On the side of a robot's elbow, the main harness arrives in a 50 mm sheath and must branch inside a closed box, where the wrist's two plugs are also joined. You design the half that bolts to the elbow; a lid covers it.

Datum: centre of its four M6 screws, which stand 60 apart along the arm (x) and 52 apart in height (z), on a pad 103 × 79 mm. The lid's joint is 65 mm out from the pad, and every cable way is centred on that joint, so bundles can be laid in. The sheath's fitting needs a 60 mm hole with a 66 mm nut behind it. It enters at (-81, -78), heading 38° upward from x. A 34 mm grommet sits in the rear wall at z = 18. The lid has M5 screws at (-40, 59), (54, 12) and (26, -59).

It must keep out dust and spatter. 1,500 a year.

The box is a thin, light shell with a slanting neck, which suits a casting. At 1,500 a year it goes into a gravity die, in A356, with 1.5° draft from the joint on the box's walls. Square to the joint, both faces of the wall at the neck's mouth would hold in the die, so they lean 1.5° too. They have 1 mm of stock, growing to 2 mm with the draft, and are milled flat for the fitting. If they stayed round, the cable ways would close in by about 0.1 mm a side through the joint's 2 mm of stock, and the neck's outside by 0.05 mm: there their sides run straight out.

Without the neck it is about 138 × 136 mm (with it, 169 × 177 mm) and 65 mm deep, which leaves room for the branches and both plugs. The walls are 5 mm thick, and the floor is 6 mm under the four screws.

Since the cable ways are centred on the joint, this half holds half of each: the 34 mm grommet hole and the neck for the sheath. The neck is 78 mm outside and 68 mm inside, so the 66 mm nut fits in. At its mouth a 5 mm wall with the 60 mm hole is left for the nut to clamp. Its inner face is milled 67 mm across, which clears the nut and doesn't touch the neck's bore. The neck is 70 mm long: at 62 mm it would be 4 mm too short for its lower side to run fully into the box's wall, and at the joint the wall there would be only 1.7 mm thick instead of 5. The lid's designer is asked for the same 70 mm neck, with its bore, draft, stock and straight sides, in the lid's half.

Three bosses inside carry the lid's M5 threads. Pad and joint are both faced, the joint so that the lid can be sealed on it.

The model, in build123d:

```python
"""Cable box. The brief's datum lies at (220, -88, 200) here; x and z run as in the brief, and the joint lies toward -y."""

import functools
import math
from typing import NamedTuple
from build123d import *

def top(z, x=0, y=0):
    return Plane((x, y, z), (1, 0, 0), (0, 0, 1))


def right(y, x=0, z=0):
    return Plane((x, y, z), (1, 0, 0), (0, -1, 0))


def left(y, x=0, z=0):
    return Plane((x, y, z), (1, 0, 0), (0, 1, 0))


def front(x, y=0, z=0):
    return Plane((x, y, z), (0, 1, 0), (1, 0, 0))


def polar(radius, angle, centre=(0, 0)):
    return (centre[0] + radius * math.cos(math.radians(angle)), centre[1] + radius * math.sin(math.radians(angle)))


def grid(xs, ys):
    return tuple((x, y) for x in xs for y in ys)


class Thread(NamedTuple):
    pitch: float
    drill: float
    clear: float
    head: float
    key: float
    counterbore: float


G18 = 9.73  # G 1/8 pipe thread
THREAD = {
    3: Thread(0.5, 2.5, 3.4, 5.5, 2.5, 6.5), 4: Thread(0.7, 3.3, 4.5, 7, 3, 8), 5: Thread(0.8, 4.2, 5.5, 8.5, 4, 10),
    6: Thread(1, 5, 6.6, 10, 5, 11), 8: Thread(1.25, 6.8, 9, 13, 6, 15), 10: Thread(1.5, 8.5, 11, 16, 8, 18),
    12: Thread(1.75, 10.2, 13.5, 18, 10, 20), 16: Thread(2, 14, 17.5, 24, 14, 26), G18: Thread(0.907, 8.8, 10, 14, 5, 16),
}


class Bolts(NamedTuple):
    """A set of screws. The plane is the mouth of the tapped holes; grip is what lies between it and the heads."""
    size: float
    length: float
    grip: float
    spots: tuple
    plane: Plane = Plane.XY

    @property
    def tapped(self):
        return self.length - self.grip + 2 * THREAD[self.size].pitch

    @property
    def drilled(self):
        return self.tapped + 3 * THREAD[self.size].pitch


ELBOW_RISE = 200
DRAFT = 1.5  # degrees on castings
STOCK, LIGHT_STOCK = 3, 2  # on cast faces that are machined; on those of thin shells
CENTRE = ((0, 0),)
CONDUIT_Y = -153
CONDUIT_WAY = 60
BOX_PAD_Y = -88
CABLE_BOX_BOLTS = Bolts(6, 16, 6, grid((190, 250), (174, 226)), right(BOX_PAD_Y))
CABLE_BOX = ((176, 162, 30), (254, 162, 30), (242, 226, 42), (176, 238, 30))
CABLE_BOX_WALL = 5
CABLE_BOX_EDGE = 8
CABLE_LID_DEEP = 42
SNOUT = Plane((139, CONDUIT_Y, 122), (0, 1, 0), (polar(1, 38)[0], 0, polar(1, 38)[1]))  # where the conduit enters
SNOUT_D, SNOUT_BORE, SNOUT_LONG = 78, 68, 70  # long enough to end inside the box's wall
MOUTH_STOCK = (2, 1)  # outside and inside the mouth's wall, at the joint; the draft makes it 1 and 2 at the neck's bottom
NUT_SEAT = 67  # milled for the fitting's 66 nut
GROMMET_AT, GROMMET_HOLE = front(146, CONDUIT_Y, 218), 34
LID_BOLTS = Bolts(5, 30, 20, ((180, 259), (274, 212), (246, 141)), right(CONDUIT_Y))


def tangents(circles, inset=0):
    """The arcs of an outline, as (start, middle, end, radius); straight lines join them."""
    circles = [(x, y, r - inset) for x, y, r in circles]
    normals = []
    for (x0, y0, r0), (x1, y1, r1) in zip(circles, circles[1:] + circles[:1]):
        normals.append(math.degrees(math.atan2(y1 - y0, x1 - x0) - math.acos((r0 - r1) / math.hypot(x1 - x0, y1 - y0))))
    arcs = []
    for (x, y, r), a, b in zip(circles, normals[-1:] + normals, normals):
        sweep = (b - a) % 360 if r > 0 else -((a - b) % 360)
        arcs.append((*(polar(r, a + sweep * share, (x, y)) for share in (0, 0.5, 1)), r))
    return arcs


def outline(circles, inset=0):
    """The face inside an outline."""
    if len(circles) == 1:
        (x, y, r), = circles
        return Face(Wire.make_circle(r - inset, top(0, x, y)))
    arcs, edges = tangents(circles, inset), []
    for arc, following in zip(arcs, arcs[1:] + arcs[:1]):
        edges += [Edge.make_three_point_arc(*arc[:3]), Edge.make_line(arc[2], following[0])]
    return Face(Wire(edges))


def disc(diameter, x=0, y=0):
    return ((x, y, diameter / 2),)


def slab(plane, circles, high, edge=0, inset=0, draft=DRAFT):
    """An outline raised from a plane with draft (below it, if high is negative), its far edge rounded."""
    way = plane.z_dir * math.copysign(1, high)
    sketch = plane.location * outline(circles, inset)
    with BuildPart(mode=Mode.PRIVATE) as block:
        extrude(sketch if sketch.normal_at().dot(way) > 0 else -sketch, abs(high), taper=draft)
        if edge:
            fillet(block.faces().sort_by(Axis(plane.origin, way))[-1].edges(), edge)
    return block.part


def prism(plane, circles, high, inset=0, mode=Mode.ADD):
    add(slab(plane, circles, high, inset=inset, draft=0), mode=mode)


def spun(points):
    """A solid of revolution about z through (radius, z) points."""
    return Solid.revolve(Face(Wire.make_polygon([(r, 0, z) for r, z in points])), 360, Axis.Z)


def sink(plane, points, spots=CENTRE):
    """Cuts a round shape, given as (radius, z) from its mouth inward, at each spot."""
    cutter = spun([(0, points[0][1]), *points] + ([(0, points[-1][1])] if points[-1][0] else []))
    add([plane.location * Pos(*spot) * cutter for spot in spots], mode=Mode.SUBTRACT)


def bore(plane, diameter, depth, spots=CENTRE, above=0):
    sink(plane, [(diameter / 2, above), (diameter / 2, -depth)], spots)


def skim(plane, circles, high=STOCK + 2):
    """Machines a cast face down to the plane."""
    prism(plane, circles, high, mode=Mode.SUBTRACT)


def tap(bolts, plane=None, through=0, drilled=0):
    """Tapped holes: the thread at its major diameter, and the tap drill beyond it."""
    r, core = bolts.size / 2, THREAD[bolts.size].drill / 2
    blind = [(r, -bolts.tapped), (core, -bolts.tapped), (core, -(drilled or bolts.drilled))]
    sink(plane or bolts.plane, [(r, 0)] + ([(r, -through)] if through else blind), bolts.spots)


def clear(bolts, plane=None, sunk=0):
    """Clearance holes through the grip, with counterbores that reach so far above the heads' seats."""
    thread = THREAD[bolts.size]
    heads = [(thread.counterbore / 2, bolts.grip + sunk), (thread.counterbore / 2, bolts.grip)] if sunk else []
    sink(plane or bolts.plane, heads + [(thread.clear / 2, bolts.grip), (thread.clear / 2, 0)], bolts.spots)


def hollow(plane, circles, deep, edge, inset, spots, boss):
    """The room inside a shell, less the bosses of its screws."""
    with BuildPart(mode=Mode.PRIVATE) as room:
        add(slab(plane, circles, deep, edge, inset))
        for spot in spots:
            add(slab(plane.offset(deep), disc(boss + 2 * abs(deep) * math.tan(math.radians(DRAFT)), *spot), -deep), mode=Mode.SUBTRACT)
    return room.part


def cast_round(diameter, side):
    """A round outline centred on the joint; its sides run straight out through the joint's stock."""
    return ((0, 0, diameter / 2), (side * LIGHT_STOCK, 0, diameter / 2))


def neck(diameter, start, end, side):
    """The neck's outside or its bore, as cast; its face toward the mouth has draft."""
    with BuildPart(mode=Mode.PRIVATE) as length:
        prism(SNOUT.offset(start - STOCK), cast_round(diameter, side), end - start + STOCK)
        split(bisect_by=Plane(SNOUT.offset(start).location * Rot(0, side * DRAFT, 0)), keep=Keep.TOP)
    return length.part


def cable_shell(deep, edge):
    """One half of the cable box, from the joint face: the lid if deep is positive, else the box."""
    side = math.copysign(1, deep)
    joint, deep = right(CONDUIT_Y + side * LIGHT_STOCK), deep + side * LIGHT_STOCK
    with BuildPart(mode=Mode.PRIVATE) as shell:
        add(slab(joint, CABLE_BOX, deep, edge))
        add(neck(SNOUT_D, -MOUTH_STOCK[0], SNOUT_LONG, side))
        split(bisect_by=joint, keep=Keep.TOP if deep > 0 else Keep.BOTTOM)
        for spot in LID_BOLTS.spots:
            add(slab(joint, disc(15, *spot), side * (CABLE_LID_DEEP - 10)))
        floor = CABLE_BOX_WALL if deep > 0 else CABLE_BOX_BOLTS.grip + LIGHT_STOCK
        add(hollow(joint, CABLE_BOX, deep - side * floor, max(edge - CABLE_BOX_WALL, 5), CABLE_BOX_WALL, LID_BOLTS.spots, 17), mode=Mode.SUBTRACT)
        add(neck(SNOUT_BORE, CABLE_BOX_WALL + MOUTH_STOCK[1], SNOUT_LONG + 2, side), mode=Mode.SUBTRACT)
        prism(SNOUT.offset(-STOCK), cast_round(CONDUIT_WAY, side), SNOUT_LONG, mode=Mode.SUBTRACT)
        prism(GROMMET_AT.offset(-2), cast_round(GROMMET_HOLE, side), 14, mode=Mode.SUBTRACT)
    return shell.part


@functools.cache
def cable_box_casting():
    return cable_shell(CONDUIT_Y - BOX_PAD_Y - LIGHT_STOCK, CABLE_BOX_EDGE)


with BuildPart() as box:
    add(cable_box_casting())
    skim(left(BOX_PAD_Y, 215, ELBOW_RISE), disc(220))
    skim(right(CONDUIT_Y, 200, 180), disc(260))
    # Both faces of the mouth's wall, for the fitting and its nut
    skim(SNOUT, disc(SNOUT_D + 4), -STOCK)
    bore(SNOUT.offset(CABLE_BOX_WALL + STOCK), NUT_SEAT, STOCK)
    clear(CABLE_BOX_BOLTS)
    tap(LID_BOLTS)

result = box.part
```
